A servo motor's rear bracket carries its bearing holder, cap and power connector. Its front face meets an octagonal stator, 129 mm across flats, with four M5 tie bolts on a 127 mm circle from 22.5° (angles run anticlockwise from the right, seen from behind), reaching 18.9 mm in, and 7 mm locating pins round two of them, 6 mm deep. At 43.5 mm behind that face sit a holder with a 76 mm spigot and four M4 screws on an 89 mm circle, at 0, 90, 180 and 255°, and a cap with a 108 x 2 mm O-ring and M4 screws in line with the tie bolts. A 72.3 mm rotor must pass, and a winding fit, 116 mm wide for 11.5 mm from the stator, narrower up to 35 mm from it, and from there to 37 mm only a tube 78 mm across. On top, 64 mm up and 19.5 mm back, is a 36.5 mm square connector foot with M3 screws 27 mm apart, whose thread lock also seals their holes, and a 22 mm lead hole; add an M4 earth point. It takes 500 N radially, in coolant splash; 20,000 a year.

So many threads and seats on one thin shell suit an A380 die casting: a cup, parted at a small step round its outside, 25 mm from the stator. Both ends are turned, and holes are drilled from three sides.

The rear floor is 5 mm thick. Bosses make it 8.5 mm under the M4 screws, and one more carries the earth screw. The 76 mm opening takes the holder's spigot and passes the rotor with 1.85 mm a side. Four corner columns are tapped from both ends, M5 for the tie bolts and M4 for the cap, so one column does two jobs.

The top wall alone is too thin for M3, so ribs inside lengthen those threads to about 5 mm. The O-ring's groove is 1.5 mm deep and squeezes its 2 mm cord by a quarter. Paint covers the outside but leaves joints, threads and earth boss bare.

The part in build123d (millimetres):

```python
"""Rear bracket.

Z is the motor's axis, from the stator's face at z = 0 back to the cap; +Y is up, toward the power connector.
Angles run from +X toward +Y.
"""

import functools
import math
from build123d import *

BODY = 129                                               # octagon, across flats
BODY_CORNER_R = 5
REAR_LENGTH = 43.5
SEAM = 0.6                                               # chamfer on each bracket's joint face
ROOM, ROOM_CORNER_R = 121, 8                             # octagonal room for the coil ends, across flats
STOCK = 0.5                                              # on faces that are machined after die casting
DRAFT = 1.5
ROOM_DRAFT = 1.4
WALL = 5
CAST_R = 1.5                                             # inside corners of castings
LEAD_IN = 0.5
THREAD_MOUTH = 0.4                                       # chamfer of a tapped hole, over its size
TIE_PCD = 127
TIE_ANGLE = 67.5
TIE_THREAD, COLUMN_D = 21, 10.4                          # the tie bolts run in columns
SLEEVE_D = 7
SLEEVE_SEAT, SLEEVE_MOUTH = 6.5, 7.6
PITCH = {3: 0.5, 4: 0.7, 5: 0.8}
REAR_PARTING = 25
REAR_FLATS = (BODY, 129.9, 130.4, 129.6)                                # at the stack, on both sides of the parting step, at the cap
OPENING_D = 76
BOSS_D, BOSS_H, FOOT_R = 9.5, 3.5, 0.8
EARTH_R = 46
EARTH_ANGLE = 135
ORING_BORE = 108
GROOVE_W = 2.7
GROOVE_DEPTH = 1.5
CAP_THREAD, CAP_CORE, TIE_CORE = 11, 13, 27
HOLDER_PCD = 89
HOLDER_ANGLES = (0, 90, 180, 255)                                       # one screw is offset, so it fits one way
THREAD_RIB_D, THREAD_RIB_Y = 10, 58.8                                   # under the connector's screws
POWER_AT, POWER_SEAT_Y = 19.5, 64
POWER_SEAT, POWER_SEAT_R = 38, 3.5
LEAD_HOLE_D = 22
LEAD_HOLE_DEPTH = 9.5
SHELL_HOLES = 27


def lean(height, angle=DRAFT):
    return height * math.tan(math.radians(angle))


def polar(radius, angle):
    return radius * math.cos(math.radians(angle)), radius * math.sin(math.radians(angle))


def octagon(flats, z=0, corner=BODY_CORNER_R):
    with BuildSketch(Plane.XY.offset(z)) as outline:
        RegularPolygon(flats / 2, 8, major_radius=False, rotation=22.5)
        fillet(outline.vertices(), corner)
    return outline.sketch


def outline_of(points, plane=Plane.XY):
    """A face through corners (u, v) or (u, v, radius)."""
    with BuildSketch(plane) as face:
        with BuildLine():
            Polyline([p[:2] for p in points], close=True)
        make_face()
        for p in points:
            if len(p) > 2:
                fillet(face.vertices().sort_by_distance((p[0], p[1], 0))[0], p[2])
    return face.sketch


def section(points):
    """Half a section, (r, z) or (r, z, radius), to revolve about Z."""
    return outline_of(points, Plane.XZ)


def spots(diameter, angles):
    return [polar(diameter / 2, angle) for angle in angles]


@functools.cache
def blind_hole(size, depth, drill, drilled, mouth):
    """A tapped or reamed hole from z = 0 downward, with its chamfer and the drill's point."""
    with BuildPart() as hole:
        revolve(section([(0, 0), (mouth / 2, 0), (size / 2, (size - mouth) / 2), (size / 2, -depth), (drill / 2, -depth),
                         (drill / 2, -drilled), (0, -drilled - 0.3 * drill)]), Axis.Z)
    return hole.part


def drilled_depth(size, thread):
    return thread + 3 * PITCH[size]


def tapped_hole(size, thread):
    return blind_hole(size, thread, size - PITCH[size], drilled_depth(size, thread), size + THREAD_MOUTH)


def sleeve_seat():
    """A reamed counterbore from z = 0 downward."""
    size = SLEEVE_D
    with BuildPart() as seat:
        revolve(section([(0, 0), (SLEEVE_MOUTH / 2, 0), (size / 2, (size - SLEEVE_MOUTH) / 2), (size / 2, -SLEEVE_SEAT), (SLEEVE_D / 2 - 0.1, -SLEEVE_SEAT),
                         (SLEEVE_D / 2 - 0.1, -SLEEVE_SEAT - 0.5), (0, -SLEEVE_SEAT - 0.5)]), Axis.Z)
    return seat.part


def room(mouth_z, floor_z, angle):
    """The octagonal room in a bracket, round the four columns of the tie bolts."""
    taper = lean(abs(floor_z - mouth_z), ROOM_DRAFT)
    with BuildPart() as hollow:
        for z, inset in ((mouth_z, 0), (floor_z, taper)):
            with BuildSketch(Plane.XY.offset(z)) as plan:
                RegularPolygon(ROOM / 2 - inset, 8, major_radius=False, rotation=22.5)
                fillet(plan.vertices(), ROOM_CORNER_R)
                with PolarLocations(TIE_PCD / 2, 4, angle):
                    Circle(COLUMN_D / 2 + inset, mode=Mode.SUBTRACT)
                fillet([v for v in plan.vertices() if abs((math.degrees(math.atan2(v.Y, v.X)) - angle + 45) % 90 - 45) < 10], 3)
        loft(ruled=True)
        fillet(hollow.faces().sort_by_distance((0, 0, floor_z))[0].edges(), CAST_R)
    return hollow.part


def boss(diameter, height, taper):
    """A cast boss on z = 0, with a fillet at its foot."""
    r = diameter / 2
    with BuildPart() as stud:
        revolve(section([(0, -1), (r + FOOT_R, -1), (r + FOOT_R, 0), (r, 0, FOOT_R), (r - lean(height, taper), height), (0, height)]), Axis.Z)
    return stud.part


def core_pin(*steps):
    """A pin of the die through (diameter, z)."""
    with BuildPart() as pin:
        revolve(section([(0, steps[0][1]), *((d / 2, z) for d, z in steps), (0, steps[-1][1])]), Axis.Z)
    return pin.part


REAR_TIE_ANGLE = 180 - TIE_ANGLE
REAR_FLOOR = REAR_LENGTH - WALL


@functools.cache
def rear_casting():
    """As die-cast: a cup, parted at the step round its outside."""
    end, edge_r = REAR_LENGTH + STOCK, BODY_CORNER_R - SEAM - STOCK
    with BuildPart() as casting:
        loft([octagon(REAR_FLATS[0] - 2 * (SEAM + STOCK), -STOCK, edge_r), octagon(REAR_FLATS[0], SEAM), octagon(REAR_FLATS[1], REAR_PARTING)], ruled=True)
        loft([octagon(REAR_FLATS[2], REAR_PARTING), octagon(REAR_FLATS[3], REAR_LENGTH - SEAM), octagon(REAR_FLATS[3] - 2 * (SEAM + STOCK), end, edge_r)], ruled=True)
        add(room(-STOCK, REAR_FLOOR, REAR_TIE_ANGLE), mode=Mode.SUBTRACT)
        add(core_pin((OPENING_D - 2 * STOCK + 0.2, REAR_FLOOR), (OPENING_D - 2 * STOCK - 0.6, end)), mode=Mode.SUBTRACT)
        # Each column is cored from both ends, for a tie bolt and a screw of the cap
        with PolarLocations(TIE_PCD / 2, 4, REAR_TIE_ANGLE):
            add(core_pin((SLEEVE_D - 0.5, -STOCK), (SLEEVE_D - 1.1, SLEEVE_SEAT - STOCK), (4, SLEEVE_SEAT - STOCK), (3.1, TIE_CORE)), mode=Mode.SUBTRACT)
            add(core_pin((3.2, end), (2.6, end - CAP_CORE)), mode=Mode.SUBTRACT)
        # Ribs that lengthen the threads of the connector's screws
        with BuildPart(mode=Mode.PRIVATE) as ribs:
            with BuildSketch(Plane.XY.offset(REAR_FLOOR + 1)):
                with Locations((0, THREAD_RIB_Y + THREAD_RIB_D / 2 - lean(REAR_FLOOR + 1, ROOM_DRAFT))), GridLocations(SHELL_HOLES, 1, 2, 1):
                    Circle(THREAD_RIB_D / 2)
            extrude(amount=-REAR_FLOOR - 1 - STOCK, taper=ROOM_DRAFT)
            split(bisect_by=Plane.XZ.offset(-ROOM / 2 - 1), keep=Keep.TOP)
        add(ribs.part)
        # Bosses for the holder's screws and the earth screw
        with Locations((0, 0, REAR_FLOOR)), Locations(*spots(HOLDER_PCD, HOLDER_ANGLES), polar(EARTH_R, EARTH_ANGLE)):
            add(boss(BOSS_D, BOSS_H, 5), rotation=(180, 0, 0))
    return casting.part


def opening_profile():
    r = OPENING_D / 2
    return [(r + LEAD_IN, REAR_LENGTH), (r, REAR_LENGTH - LEAD_IN), (r, REAR_FLOOR - 1)]


with BuildPart() as bracket:
    add(rear_casting())
    split(bisect_by=Plane.XY, keep=Keep.TOP)
    split(bisect_by=Plane.XY.offset(REAR_LENGTH), keep=Keep.BOTTOM)
    revolve(section([(0, REAR_LENGTH), *opening_profile(), (0, REAR_FLOOR - 1)]), Axis.Z, mode=Mode.SUBTRACT)
    with BuildSketch(Plane.XY.offset(REAR_LENGTH)):
        Circle(ORING_BORE / 2 + GROOVE_W)
        Circle(ORING_BORE / 2, mode=Mode.SUBTRACT)
    extrude(amount=-GROOVE_DEPTH, mode=Mode.SUBTRACT)
    with PolarLocations(TIE_PCD / 2, 4, REAR_TIE_ANGLE):
        add(tapped_hole(5, TIE_THREAD), rotation=(180, 0, 0), mode=Mode.SUBTRACT)
        add(sleeve_seat(), rotation=(180, 0, 0), mode=Mode.SUBTRACT)
    with Locations((0, 0, REAR_LENGTH)):
        with PolarLocations(TIE_PCD / 2, 4, REAR_TIE_ANGLE):
            add(tapped_hole(4, CAP_THREAD), mode=Mode.SUBTRACT)
        with Locations(*spots(HOLDER_PCD, HOLDER_ANGLES), polar(EARTH_R, EARTH_ANGLE)):
            CounterSinkHole(2, 2 + THREAD_MOUTH / 2, WALL + BOSS_H, 90)
    # Seat, lead hole and screw holes of the power connector
    seat = Plane((0, POWER_SEAT_Y, POWER_AT), x_dir=(1, 0, 0), z_dir=(0, 1, 0))
    with BuildSketch(seat):
        with Locations((0, 5)):
            RectangleRounded(POWER_SEAT, POWER_SEAT + 10, POWER_SEAT_R)
    extrude(amount=3, mode=Mode.SUBTRACT)
    with Locations(seat):
        CounterSinkHole(LEAD_HOLE_D / 2, LEAD_HOLE_D / 2 + LEAD_IN, LEAD_HOLE_DEPTH, 90)
        with GridLocations(SHELL_HOLES, SHELL_HOLES, 2, 2):
            CounterSinkHole(1.5, 1.5 + THREAD_MOUTH / 2, LEAD_HOLE_DEPTH, 90)

result = bracket.part
```
